- The foot of a bracket on a robot gripper. The bracket holds a support for a body panel.
- Datum: the centre line of the bracket, y = 0 above the axis of the frame tube, heights from this part's underside.
- It stands on a shelf with four M8 threads at x = ±16, y = 28 and 58. The shelf's front edge is at y = −22 under 32 mm of the width and at y = 15 under the other 20 mm; forward of that the foot is unsupported.
- An upright, 52 mm wide, stands on it from y = −140 to −121. A 10 mm web on the centre line runs from there back to y = 64. Both are joined to it permanently.
- Load: 1,180 N down at y = −140, or forward or back 148 mm above the underside.
- Needed: 24 a year.

This is a cantilever: the load arrives at the front end and the screws sit at the back. A plain milled plate, 52 × 208 × 16 mm, does the job. It is as wide as the upright, so the seam runs the full width, and it ends 4 mm behind the web to leave a landing for the weld.

6061-T6 suits TIG welding but loses about half its strength beside the seam, to a yield near 115 MPa. The load down, taken about the shelf's farther edge at y = 15, bends the plate with 1,180 × 155 = 183 N m. The plate alone has 52 × 16² / 6 = 2,219 mm³, so it would see 82 MPa, and the web takes part of that.

Four 9 mm holes match the shelf's threads. They lie 16 mm off the centre line, so a 13 mm screw head clears the web by 4.5 mm.

The part in CadQuery (millimetres):

```python
"""Riser base."""

import cadquery as cq

CLEAR = {4: 4.5, 5: 5.5, 6: 6.6, 8: 9, 10: 11, 12: 12.5}
RISER_WIDTH = 52
RISER_BASE = 16
RISER_BACK = 68
RISER_FRONT = -140
RISER_SCREWS = [(a * 16, y) for a in (-1, 1) for y in (28, 58)]

result = (
    cq.Workplane("XY")
    .center(0, (RISER_FRONT + RISER_BACK) / 2)
    .rect(RISER_WIDTH, RISER_BACK - RISER_FRONT)
    .extrude(RISER_BASE)
    .cut(
        cq.Workplane("XY")
        .pushPoints(RISER_SCREWS)
        .circle(CLEAR[8] / 2)
        .extrude(RISER_BASE)
    )
)
```
